Please design the cap that closes a 63 mm air cylinder, 10 bar, on a rotary actuator. Datum: the end face of the tube, 68 outside.

- Inside the tube: a 58 x 3 O-ring. The piston stops flat against the cap 9.5 in, with up to 3,117 N. Its sleeve, 25 across and 35.5 long, enters the cap through a floating seal, 25 x 33 x 7.
- Outside: four M8 socket screws on a 56.5 square, heads bearing 23.5 out.
- On top: a G1/4 port, and a cushion needle that throttles the trapped air. The needle has an M10 x 1 thread, a 7.9 body with an O-ring, and a cone that shuts a 3 mm hole. Above it sits a flush retainer with a flange 11.9 x 2.

The supply must reach the whole piston when it starts from the stop. The same cap serves both ends: 400 a year.

The cap is milled from 6061-T6 and anodised, 76 mm square and 32 thick. Spigot, seal seat and cushion bore all open towards the tube, so one setting cuts them in line.

The cushion bore is 26 mm, and 39 deep from the stop face, which leaves 3.5 beyond the sleeve. A 45 mm pad, 4 high, on the outside brings the floor behind it to 6.5 mm.

The floating seal sits in a 33 mm seat behind a 29 mm lip. The piston lands on a ring 36 across. The face round it is 0.6 lower, and an 8 mm slot across the ring leads the supply onto the whole piston.

Port and needle stand side by side on top, 7.5 and 12.5 off the middle. The port's drill runs on into the cushion bore. Trapped air takes a 2.5 mm passage from the spigot's face to the needle, then the 3 mm hole into the cushion bore.

The part in build123d (millimetres):

```python
"""End cap. z = 0 is the tube's seat; the port faces +y."""

import math
from build123d import *

BORE = 63  # honed and hard anodised cylinder tube, H9
SPIGOT_D = BORE - 0.08  # slip fit in the tube
SPIGOT_LEAD = 0.6
TUBE_RING_AT = 4.5  # middle of its groove from the tube's seat
TUBE_GROOVE_D = 58.2
TUBE_GROOVE_W = 4
EDGE = 0.7  # chamfer on the cap's outer edges
LEAD = 0.5  # lead-in at bores and pilots
BREAK = 0.3  # broken edges, and the mouths of tapped holes
DRILL_POINT = 140
CAP_SIDE = 76
CAP_CORNER = 10
CAP_THICKNESS = 32
CAP_SPIGOT = 9.5
PAD_D = 45
PAD_HEIGHT = 4
ROD_SQUARE = 56.5
ROD_CLEARANCE_D = 9
HEAD_BORE_D = 14.5
HEAD_BORE_DEPTH = 8.5
CUSHION_BORE_D = 26
CUSHION_BORE_DEPTH = 39  # from the stop face
LIP_D = 29  # keeps the cushion ring in
LIP_WIDTH = 2
RING_SEAT_D = 33
RING_SEAT_WIDTH = 6.5
STOP_D = 36  # the piston stops on this land; round it the face is relieved for the air
STOP_RELIEF = 0.6
STOP_SLOT = 8  # lets the supply across the land onto the whole piston
PORT_AT = (7.5, 16)  # off the middle, from the tube's seat
PORT_D = 13.157  # G1/4 to ISO 228
PORT_CORE = 11.8
PORT_THREAD = 12
PORT_MOUTH = 0.7
PORT_DEPTH = 35  # the tap drill runs on down into the cushion bore
SPOT_D = 22
SPOT_DEPTH = 1.5
NEEDLE_AT = (-12.5, 8.5)
RETAINER_BORE_D = 12
RETAINER_FLANGE = 2
NEEDLE_THREAD_D = 10  # one fine thread takes the needle and, above it, its retainer
NEEDLE_TAP_DEPTH = 15.5
NEEDLE_CORE = 9
NEEDLE_CORE_DEPTH = 17
NEEDLE_BORE_D = 8  # reamed for the O-ring
NEEDLE_MOUTH = 8.8  # its lead-in
NEEDLE_MOUTH_ANGLE = 30
NEEDLE_MOUTH_DEPTH = (NEEDLE_MOUTH - NEEDLE_BORE_D) / 2 / math.tan(math.radians(NEEDLE_MOUTH_ANGLE))
NEEDLE_BORE_DEPTH = 25
NEEDLE_CHAMBER_D = 7.8
NEEDLE_SEAT_DEPTH = 26
NEEDLE_SEAT_D = 3
NEEDLE_WAY_DEPTH = 35
BLEED_D = 2.5  # from the spigot's face to the needle
BLEED_AT = (-13.5, 14)


def corners(a, b):
    """The four corners of a rectangular hole pattern."""
    return [(u * a / 2, v * b / 2) for u, v in ((1, 1), (-1, 1), (-1, -1), (1, -1))]


ROD_HOLES = corners(ROD_SQUARE, ROD_SQUARE)


def half_section(*points):
    """Sketch of a turned shape through (diameter, z) points, to be revolved about Z."""
    with BuildSketch(Plane.XZ) as sketch:
        with BuildLine():
            Polyline([(d / 2, z) for d, z in points], close=True)
        make_face()
    return sketch.sketch


def band(inner, outer, middle, width):
    """Sketch of a plain ring or groove."""
    return half_section((inner, middle - width / 2), (outer, middle - width / 2), (outer, middle + width / 2), (inner, middle + width / 2))


def stepped_hole(*steps, lead=LEAD, pointed=True):
    """Cutter for a hole that goes down from z = 0 in (diameter, depth) steps, with a chamfered mouth and a drill's point."""
    points, top = [(0, 0)] + [(steps[0][0] + 2 * lead, 0)] * bool(lead), lead
    for d, depth in steps:
        points += [(d, -top), (d, -depth)]
        top = depth
    points.append((0, -top - pointed * steps[-1][0] / 2 / math.tan(math.radians(DRILL_POINT / 2))))
    with BuildPart() as hole:
        revolve(half_section(*points), Axis.Z)
    return hole.part


def spigot(length, way=1):
    """The spigot that a tube slips over, with its O-ring groove; it rises from z = 0."""
    with BuildPart() as part:
        revolve(half_section((0, 0), (SPIGOT_D, 0), (SPIGOT_D, way * (length - SPIGOT_LEAD)), (SPIGOT_D - 2 * SPIGOT_LEAD, way * length), (0, way * length)), Axis.Z)
        revolve(band(TUBE_GROOVE_D, BORE, way * TUBE_RING_AT, TUBE_GROOVE_W), Axis.Z, mode=Mode.SUBTRACT)
    return part.part


CAP_TOP = Pos(0, CAP_SIDE / 2, 0)
UPRIGHT = Rot(-90, 0, 0)
PORT = CAP_TOP * Pos(PORT_AT[0], 0, PORT_AT[1]) * UPRIGHT
NEEDLE = CAP_TOP * Pos(NEEDLE_AT[0], 0, NEEDLE_AT[1]) * UPRIGHT
TURNED_OVER = Rot(180, 0, 0)

with BuildPart() as cap:
    with BuildSketch():
        RectangleRounded(CAP_SIDE, CAP_SIDE, CAP_CORNER)
    extrude(amount=CAP_THICKNESS)
    chamfer([edge for face in cap.faces().filter_by(Axis.Z) for edge in face.edges()], EDGE)
    with BuildSketch(Plane.XY.offset(CAP_THICKNESS)):
        Circle(PAD_D / 2)
    extrude(amount=PAD_HEIGHT)
    chamfer(cap.faces().sort_by(Axis.Z)[-1].edges(), BREAK)
    add(spigot(CAP_SPIGOT - STOP_RELIEF, -1))
    with BuildSketch():
        Circle(STOP_D / 2)
    extrude(amount=-CAP_SPIGOT)
    with BuildSketch(Plane.XY.offset(-CAP_SPIGOT)):
        Rectangle(BORE, STOP_SLOT)
    extrude(amount=STOP_RELIEF, mode=Mode.SUBTRACT)
    with Locations(Pos(0, 0, -CAP_SPIGOT) * TURNED_OVER):
        add(stepped_hole((LIP_D, LIP_WIDTH), (RING_SEAT_D, LIP_WIDTH + RING_SEAT_WIDTH), (CUSHION_BORE_D, CUSHION_BORE_DEPTH), pointed=False), mode=Mode.SUBTRACT)
        with Locations((BLEED_AT[0], -BLEED_AT[1])):
            add(stepped_hole((BLEED_D, CAP_SPIGOT + NEEDLE_AT[1]), lead=0), mode=Mode.SUBTRACT)
    with Locations(*[(x, y, CAP_THICKNESS) for x, y in ROD_HOLES]):
        add(stepped_hole((HEAD_BORE_D, HEAD_BORE_DEPTH), (ROD_CLEARANCE_D, CAP_THICKNESS), lead=BREAK, pointed=False), mode=Mode.SUBTRACT)
    with Locations(PORT):
        add(stepped_hole((SPOT_D, SPOT_DEPTH), lead=0, pointed=False), mode=Mode.SUBTRACT)
        with Locations((0, 0, -SPOT_DEPTH)):
            add(stepped_hole((PORT_D, PORT_THREAD), (PORT_CORE, PORT_DEPTH), lead=PORT_MOUTH), mode=Mode.SUBTRACT)
    with Locations(NEEDLE):
        add(stepped_hole((RETAINER_BORE_D, RETAINER_FLANGE), (NEEDLE_THREAD_D, NEEDLE_TAP_DEPTH), (NEEDLE_CORE, NEEDLE_CORE_DEPTH), (NEEDLE_BORE_D, NEEDLE_BORE_DEPTH),
                         (NEEDLE_CHAMBER_D, NEEDLE_SEAT_DEPTH), (NEEDLE_SEAT_D, NEEDLE_WAY_DEPTH), lead=BREAK), mode=Mode.SUBTRACT)
        with Locations((0, 0, -NEEDLE_CORE_DEPTH)):
            Cone(NEEDLE_BORE_D / 2, NEEDLE_MOUTH / 2, NEEDLE_MOUTH_DEPTH, align=(Align.CENTER, Align.CENTER, Align.MAX), mode=Mode.SUBTRACT)

result = cap.part
```
